On each side of a sprayer's body frame, two hoops of 30 mm square tube stand on a steel fender with 475 mm between their facing sides. This part joins their feet and fastens them to the fender, so 400 are needed a year. Two M10 bolts come up through the fender, 50 mm behind the front hoop's rear face and 105 mm ahead of the rear hoop's front face. Each runs in a spacer sleeve, 16 mm in diameter and 40 mm long, which is welded into the part, with a nut of 16 mm across flats on top. A bump can lift either hoop with 600 N. The part may be no wider than the hoops, since covers lie outside and a tank inside.

The worst case is the rear hoop lifting, because its bolt is farther away: 600 N at 120 mm from the hoop's middle gives 72 N m at the bolt hole.

I use S235 box tube, 30 mm wide to match the hoops and 40 mm high to match the sleeves, with 2.5 mm walls. It is sawn square to 475 mm and welded between the legs. At the hole, where 16.1 mm is missing from top and bottom, the section modulus is 1.9 cm³, so the stress is 38 MPa.

The two holes go through both walls and take the sleeves, which carry the bolts' clamping force past the thin walls. They are unevenly spaced, as the bolts are. The sleeves must be welded to the tube: the nuts hardly overlap the 16.1 mm holes, so it is the welds that hold the tube down when a hoop lifts.

The part in build123d (millimetres):

```python
"""Middle sill, between the last two hoops of HOOP_Y; its front end is at +x."""

from build123d import *

UP = (0, 0, 1)
DOWN = (0, 0, -1)
AFT = (0, -1, 0)
CRUSH_HOLE = 16.1
TUBE, WALL = 30, 2.5  # the hoops' square tube
SILL_H = 40
HOOP_Y = (667, 85, -420)
CAGE_BOLT_Y = (560, 380, 20, -300)


def facing(point, way, x_dir=None):
    """A place at point, with its z along way."""
    return Plane(origin=point, z_dir=way, x_dir=x_dir).location


def boss(points, way, d, length, mode=Mode.ADD):
    with Locations(*[facing(p, way) for p in points]):
        Cylinder(d / 2, length, align=(Align.CENTER, Align.CENTER, Align.MIN), mode=mode)


def drill(points, way, d, depth):
    boss(points, way, d, depth, Mode.SUBTRACT)


def box_section(w, h, wall, plane=Plane.YZ):
    with BuildSketch(plane) as sketch:
        RectangleRounded(w, h, 1.5 * wall)
        RectangleRounded(w - 2 * wall, h - 2 * wall, 0.5 * wall, mode=Mode.SUBTRACT)
    return sketch.sketch


def make_tube(length, w=TUBE, h=TUBE, wall=WALL, through=(), top=(), under=(), outer=()):
    """Box tube along x about its middle. Holes are (x, diameter): upright through both walls, in the top or the bottom wall, in the wall at +y."""
    with BuildPart() as tube:
        extrude(box_section(w, h, wall), length / 2, both=True)
        for holes, y, z, way, depth in ((through, 0, h / 2, DOWN, h), (top, 0, h / 2, DOWN, wall), (under, 0, -h / 2, UP, wall), (outer, w / 2, 0, AFT, wall)):
            for x, d in holes:
                drill([(x, y, z)], way, d, depth)
    return tube.part


BAYS = [((a + b) / 2, a - b - TUBE) for a, b in zip(HOOP_Y, HOOP_Y[1:])]  # middle and length of the front and the middle bay

mid, length = BAYS[1]

result = make_tube(length, TUBE, SILL_H, through=[(y - mid, CRUSH_HOLE) for y in CAGE_BOLT_Y[2:]])
```
